- Keeps one corner of a plastic liquid tank in place between a drone's chassis rails. The tank is lowered in from above and rests on the rails.
- Datum: the rail's inner face, on the upright line of two M4 rivet nuts that sit 14 mm above and below mid-height. The rail is 50 mm high.
- The tank's bevelled corner starts about 8 mm from the rail, 6 mm to one side of the nuts' line. From there it recedes at 31 to 33° to the rail.
- Play at the tank: about 1 mm.
- Load: a full tank of 34 kg at a 30° lean, shared by two guides, so 83 N along the rail.
- It must not scuff the tank. Wet with spray chemicals.
- 800 pieces a year.

Only one face of this part works: a bevel that the tank's corner leans on. A constant profile is enough, so I saw it from bevelled acetal strip. Acetal slides on polyethylene without scuffing it and takes up little water. A mould would add a tool for a shape that a saw and a rounding cutter already give.

The bevel stands 28° to the rail, close to the corner's own angle, and comes nearest where the corner starts. The 83 N along the rail presses it with 83 / sin 28° = 177 N, mostly into the rail behind.

The guide is 46 mm high, so it ends 2 mm inside the rail's top and bottom edges and the tank can rest on the rail itself. It is 32 mm long and stands out 19.5 mm at its thick end.

Two 8 mm seats leave 3 mm of acetal under the screw heads. The heads then lie well below the bevel and can't touch the tank.

The bevel's top edge can, and a sharp sawn corner there would scrape the tank on its way down. So the bevel's upper and lower edges are rounded by 1 mm after sawing; both, because the guide is turned over for corners of the other hand.

The part in FreeCAD (millimetres):

```python
"""Tank guide. The rail's inner face is at x = 136, the nuts' line at y = 0 and the rail's mid-height at z = 573; the tank lies toward -x."""

import FreeCAD as App
import Part
from FreeCAD import Vector

CHASSIS_Z = 573  # middle of the rails
CLEAR = {2: 2.4, 3: 3.4, 4: 4.5, 5: 5.5, 6: 6.6}
COUNTERBORE = {3: 6, 4: 8, 5: 9.5, 6: 10.5}
RAIL_W = 30
RAIL_H = 50
RAIL_X = 151
RAIL_IN = RAIL_X - RAIL_W / 2
DECK, KEEL = CHASSIS_Z + RAIL_H / 2, CHASSIS_Z - RAIL_H / 2
GUIDE_SCREW_Z = (CHASSIS_Z - 14, CHASSIS_Z + 14)
GUIDE_SEATS = (7, 3)


def prism(corners, start, end):
    points = [Vector(x, y, start) for x, y in corners]
    face = Part.Face(Part.makePolygon(points + points[:1]))
    return face.extrude(Vector(0, 0, end - start))


def rod(at, way, d, length):
    """A cylinder from a point."""
    return Part.makeCylinder(d / 2, length, at, way)


TANK_GUIDE, TANK_GUIDE_Z = [(RAIL_IN, -10), (RAIL_IN, 22), (116.5, 22), (116.5, 17.3), (131, -10)], (KEEL + 2, DECK - 2)
TANK_GUIDE_ROUND = 1  # of the bevel's upper and lower edges, which the tank slides past

guide = prism(TANK_GUIDE, *TANK_GUIDE_Z)
bevel_edges = [e for e in guide.Edges if e.BoundBox.XLength > 1 and e.BoundBox.YLength > 1]  # only the bevel's edges run askew
guide = guide.makeFillet(TANK_GUIDE_ROUND, bevel_edges)
for z in GUIDE_SCREW_Z:
    guide = guide.cut(rod(Vector(RAIL_IN, 0, z), Vector(-1, 0, 0), CLEAR[4], 30))
    guide = guide.cut(rod(Vector(RAIL_IN - GUIDE_SEATS[1], 0, z), Vector(-1, 0, 0), COUNTERBORE[4], 30))

result = guide.removeSplitter()
Part.show(result)
```
